At the back of a servo motor, one piece must centre the rear bearing, carry the encoder's reader board and let the 310 V power wires out, 20,000 times a year. Rearward from the stator's end face, on the shaft's axis: the stator has a 36 mm ground bore, a notched 70 mm square outline and M4 screws reaching 7.5 mm past it at (20, -31) mm and its quarter turns; live pins at radius 29, their wiring ring and their insulator fill the first 10.2 mm, out to 63 mm across, round an opening of 37.8 mm that widens to 38.5 mm beyond the first 2.8 mm; the 26 by 8 mm bearing lies from 8 to 16 mm and takes 102 N across, 154 N rearward and 77 N forward. A cover meets it at 14 mm, with M3 screws at (-20, -31) mm and its quarter turns; the board lies at 31 mm, on M2.5 screws at radius 22.5 (90, 210, 330 degrees) and 2 mm dowels at radius 26.5 (90, 210 degrees); the lead's clamp has M2.5 screws 24 mm apart on the -y side, at 3 mm, and an M3 earth lug ends inside.

Nearly everything at this end refers to one piece, so I cast it in A380 and machine only seats, spigots, the circlip groove, holes, threads and the ends of the posts.

A 35.97 mm spigot enters the stator bore and is turned together with the 26.01 mm bearing pocket. The 3 mm floor takes the rearward thrust. A 27.2 mm groove above the bearing holds a circlip for the forward pull. The floor's 21 mm hole leaves the bearing's inner ring free, and an anvil can reach through it when the shaft is pressed in.

Three cast posts, 12 mm long, carry the board. Two are drawn outward to take a dowel beside the screw. A 65 mm turned spigot centres the cover.

The power wires leave through a U-shaped notch 10 mm wide. It is open toward the stator, where the die parts, so it needs no slide. The earth screw has its own boss and a raised pad, to be kept free of paint, clear of the bearing.

The model, in CadQuery:

```python
"""Rear bracket. z runs toward the stator, whose end face lies at z = 40."""

import math
import cadquery as cq

FRAME = 70
LOBE = 24  # half width of a flat side
EDGE_R = 3
NOTCH_R = 4
ROOM_R = 32  # the cut for the lead notch starts 3 inside this
STOCK = 0.6  # on cast faces that are machined
SIDE_STOCK = 0.4  # on cast rounds that are machined
LEAD_IN = 0.4
COVER_TOP = 26
STACK_LOW = COVER_TOP + 14
ROOM_DRAFT = 3.5
REGISTER_H, REGISTER_PLAY, REGISTER_RELIEF = 1.5, 0.03, 0.5  # spigots in the stator bore
TIE_SCREW = 4
COVER_SCREW = 3
SCREW_ACROSS, SCREW_OUT = 20, 31


def polar(r, angle):
    return r * math.cos(math.radians(angle)), r * math.sin(math.radians(angle))


def pinwheel(x, y):
    return [(x, y), (-y, x), (-x, -y), (y, -x)]


def lean(height, angle):
    return height * math.tan(math.radians(angle))


TIE_SPOTS = pinwheel(SCREW_ACROSS, -SCREW_OUT)
COVER_SPOTS = pinwheel(-SCREW_ACROSS, -SCREW_OUT)
REAR_BEARING = (10, 15.1, 26)  # 6000 ZZ C3
BEARING_W = 8
POCKET_PLAY = 0.01
REAR_BEARING_Z = 24
BORE_CLIP = (27.2, 1.2, 2.8, 3.8, 2)  # DIN 472 26 x 1.2: groove, thickness, back, lugs, plier holes
CLIP_PLAY = 0.05  # on each side of a circlip in its groove
BORE_GROOVE_Z, BORE_GROOVE_W = REAR_BEARING_Z + BEARING_W - CLIP_PLAY, BORE_CLIP[1] + 2 * CLIP_PLAY
BRACKET_DRAFT, BOSS_DRAFT = 1.3, 2.5
BRACKET_ROOM_R = 32.8  # 2.5 clear of the terminal pins and their pads
FLOOR_TOP, FLOOR_T = REAR_BEARING_Z, 3
FLOOR_LOW = FLOOR_TOP - FLOOR_T
FLOOR_SLOPE = 5  # the floor rises to the wall over this width and height
FLOOR_HOLE_D = 21
BOSS_RELIEF_D, BOSS_RELIEF_DEPTH = 30, 5.5
SPIGOT_D = 65
LEAD_NOTCH_W, LEAD_NOTCH_LOW, LEAD_NOTCH_R = 10, 31, 2
POST_CIRCLE_R, POST_D, POST_END, POST_ANGLES = 22.5, 5.5, 9, (90, 210, 330)
POST_SPOTS = [polar(POST_CIRCLE_R, a) for a in POST_ANGLES]
POST_THREAD, POST_DRILLED = 6, 8
DOWEL_D = 2
DOWEL_R = 26.5
DOWEL_ANGLES = POST_ANGLES[:2]
DOWEL_SPOTS = [polar(DOWEL_R, a) for a in DOWEL_ANGLES]
DOWEL_DRILL, DOWEL_DRILLED, DOWEL_REAMED = 1.8, 5.5, 4.5
EARTH_R, EARTH_ANGLE, EARTH_BOSS_D, EARTH_BOSS_H, EARTH_SCREW = 23.6, 35, 7, 3, 3
EARTH_SPOT = polar(EARTH_R, EARTH_ANGLE)
EARTH_PAD_D = 6.6
EARTH_PAD_H = 0.5
BORE_D = 36
SMALL_SCREW = 2.5
SMALL_TAP_DRILL = 2.05
CLAMP_PITCH = 24
CLAMP_LEVELS = (37, 12)  # power, encoder


def half_section(*points):
    """A profile of (radius, z) points, to revolve about z."""
    return cq.Workplane("XZ").polyline(points).close()


def circle(d, spots=((0, 0),), z=0):
    return cq.Workplane("XY", origin=(0, 0, z)).pushPoints(list(spots)).circle(d / 2)


def drafted(outline, z, height, angle):
    """A prism that stands on level z (or hangs from it, if height is negative) and narrows by its draft."""
    prism = outline.extrude(abs(height), taper=angle)
    if height < 0:
        prism = prism.mirror("XY")
    return prism.translate((0, 0, z))


def body_outline():
    inner = cq.selectors.BoxSelector((-LOBE - 1, -LOBE - 1, -1), (LOBE + 1, LOBE + 1, 1))
    outline = (
        cq.Sketch()
        .rect(FRAME, 2 * LOBE)
        .rect(2 * LOBE, FRAME)
        .clean()
        .vertices(inner)
        .fillet(NOTCH_R)
        .reset()
        .vertices(">X or <X or >Y or <Y")
        .fillet(EDGE_R)
        .reset()
    )
    return cq.Workplane("XY").placeSketch(outline)


def rims(part, z, radius):
    """The round edges about the motor's axis at level z."""
    return part.edges("%CIRCLE").filter(
        lambda e: abs(e.arcCenter().z - z) < 0.01
        and abs(e.radius() - radius) < 0.9
        and math.hypot(e.arcCenter().x, e.arcCenter().y) < 0.01
    )


def side_plane(y, z):
    """On the lead side of the motor: x across, y toward the stator, z outward."""
    return cq.Workplane("XZ", origin=(0, y, z))


def lead_notch():
    """The U through which the power wires enter."""
    high, half = STACK_LOW + STOCK - LEAD_NOTCH_LOW, LEAD_NOTCH_W / 2
    return (
        side_plane(-ROOM_R + 3, LEAD_NOTCH_LOW)
        .polyline([(-half, 0), (half, 0), (half + lean(high, ROOM_DRAFT), high), (-half - lean(high, ROOM_DRAFT), high)])
        .close()
        .extrude(FRAME / 2 - ROOM_R + 4)
        .edges("|Y and <Z")
        .fillet(LEAD_NOTCH_R)
    )


def post_outline(angle, width):
    """Round, or drawn outward to hold a dowel beside its screw."""
    if angle not in DOWEL_ANGLES:
        return circle(width, [polar(POST_CIRCLE_R, angle)])
    middle = polar((POST_CIRCLE_R + DOWEL_R) / 2, angle)
    return cq.Workplane("XY").pushPoints([middle]).slot2D(DOWEL_R - POST_CIRCLE_R + width, width, angle)


def bracket_casting():
    """As it leaves the die, parted at the seat for the stack."""
    parting, low, boss_end = STACK_LOW + STOCK, COVER_TOP - STOCK, STACK_LOW + REGISTER_H + STOCK
    boss_r, bore_r, relief_r = BORE_D / 2 + SIDE_STOCK, REAR_BEARING[2] / 2 - SIDE_STOCK, BOSS_RELIEF_D / 2
    knee = FLOOR_TOP + FLOOR_SLOPE
    wall_r, spigot_r, relief = BRACKET_ROOM_R - lean(parting - knee, ROOM_DRAFT - 0.5), SPIGOT_D / 2 + SIDE_STOCK, STACK_LOW + REGISTER_H - BOSS_RELIEF_DEPTH
    bracket = drafted(body_outline(), parting, low - parting, BRACKET_DRAFT).union(
        half_section((0, low), (0, FLOOR_LOW), (spigot_r, FLOOR_LOW), (spigot_r + 0.2, low)).revolve()
    )
    bracket = rims(bracket, low, spigot_r).fillet(0.5)
    # room for the coil ends and wires, round the bearing boss
    bracket = bracket.cut(
        half_section((0, FLOOR_TOP), (wall_r - FLOOR_SLOPE, FLOOR_TOP), (wall_r, knee), (BRACKET_ROOM_R, parting), (0, parting)).revolve()
    ).union(
        half_section((0, FLOOR_TOP), (boss_r + lean(boss_end - FLOOR_TOP, BOSS_DRAFT), FLOOR_TOP), (boss_r, boss_end), (0, boss_end)).revolve()
    )
    bracket = rims(bracket, FLOOR_TOP, boss_r + 0.5).fillet(1)
    bracket = bracket.cut(half_section(
        (0, FLOOR_LOW), (FLOOR_HOLE_D / 2, FLOOR_LOW), (FLOOR_HOLE_D / 2 + 0.3, FLOOR_TOP + SIDE_STOCK), (bore_r - 0.4, FLOOR_TOP + SIDE_STOCK), (bore_r + 0.1, relief),
        (relief_r - 1.4, relief), (relief_r - 0.4, relief + 1), (relief_r, boss_end), (0, boss_end),
    ).revolve())
    bracket = bracket.cut(lead_notch())
    # posts of the encoder board, boss and pad of the earth screw
    post_h = FLOOR_LOW - POST_END + STOCK
    for angle in POST_ANGLES:
        bracket = bracket.union(drafted(post_outline(angle, POST_D + 2 * lean(post_h, BOSS_DRAFT)), FLOOR_LOW, -post_h, BOSS_DRAFT))
    bracket = bracket.union(drafted(circle(EARTH_BOSS_D, [EARTH_SPOT]), FLOOR_LOW, -EARTH_BOSS_H, 5))
    bracket = bracket.union(drafted(circle(EARTH_PAD_D, [EARTH_SPOT]), FLOOR_TOP, EARTH_PAD_H, 10))
    bracket = (
        bracket.edges("%CIRCLE")
        .filter(lambda e: abs(e.arcCenter().z - FLOOR_LOW) < 0.01 and e.radius() < EARTH_BOSS_D)
        .fillet(0.8)
    )
    # leads of the holes for the tie screws, cored from both sides
    bracket = bracket.cut(drafted(circle(3.2, TIE_SPOTS), parting, (low - parting) / 2, 2.5))
    return bracket.cut(drafted(circle(3.2, TIE_SPOTS), low, (parting - low) / 2, 2.5))


register_r, pocket_r, end = (BORE_D - REGISTER_PLAY) / 2, (REAR_BEARING[2] + POCKET_PLAY) / 2, STACK_LOW + REGISTER_H
relief, mouth, spigot_r = STACK_LOW - REGISTER_RELIEF, end - BOSS_RELIEF_DEPTH, SPIGOT_D / 2
bracket = bracket_casting()
# seat for the stack, register and bearing pocket, turned in one chucking
bracket = bracket.cut(half_section(
    (0, REAR_BEARING_Z), (pocket_r, REAR_BEARING_Z), (pocket_r, mouth - LEAD_IN), (pocket_r + LEAD_IN, mouth), (pocket_r + LEAD_IN, end), (register_r - LEAD_IN, end),
    (register_r, end - LEAD_IN), (register_r, relief), (register_r + 3, relief), (register_r + 3, STACK_LOW), (FRAME, STACK_LOW), (FRAME, end + 2), (0, end + 2),
).revolve())
bracket = bracket.cut(circle(BORE_CLIP[0], z=BORE_GROOVE_Z).extrude(BORE_GROOVE_W))
# seat and spigot for the cover, ends of the posts
bracket = bracket.cut(half_section(
    (0, POST_END), (0, 0), (FRAME, 0), (FRAME, COVER_TOP), (spigot_r, COVER_TOP), (spigot_r, FLOOR_LOW + LEAD_IN), (spigot_r - LEAD_IN, FLOOR_LOW), (spigot_r - LEAD_IN, POST_END),
).revolve())
for d, spots in ((TIE_SCREW, TIE_SPOTS), (COVER_SCREW, COVER_SPOTS)):
    bracket = bracket.cut(circle(d, spots, STACK_LOW).extrude(-(STACK_LOW - COVER_TOP + 1)))
bracket = bracket.cut(circle(EARTH_SCREW, [EARTH_SPOT], FLOOR_TOP + 1).extrude(-(FLOOR_T + EARTH_BOSS_H + 2)))
for d, spots, depth in (
    (SMALL_SCREW, POST_SPOTS, POST_THREAD),
    (SMALL_TAP_DRILL, POST_SPOTS, POST_DRILLED),
    (DOWEL_D, DOWEL_SPOTS, DOWEL_REAMED),
    (DOWEL_DRILL, DOWEL_SPOTS, DOWEL_DRILLED),
):
    bracket = bracket.cut(circle(d, spots, POST_END).extrude(depth))
bracket = bracket.cut(
    side_plane(-FRAME / 2, CLAMP_LEVELS[0])
    .pushPoints([(-CLAMP_PITCH / 2, 0), (CLAMP_PITCH / 2, 0)])
    .circle(SMALL_SCREW / 2)
    .extrude(-8)
)

result = bracket
```
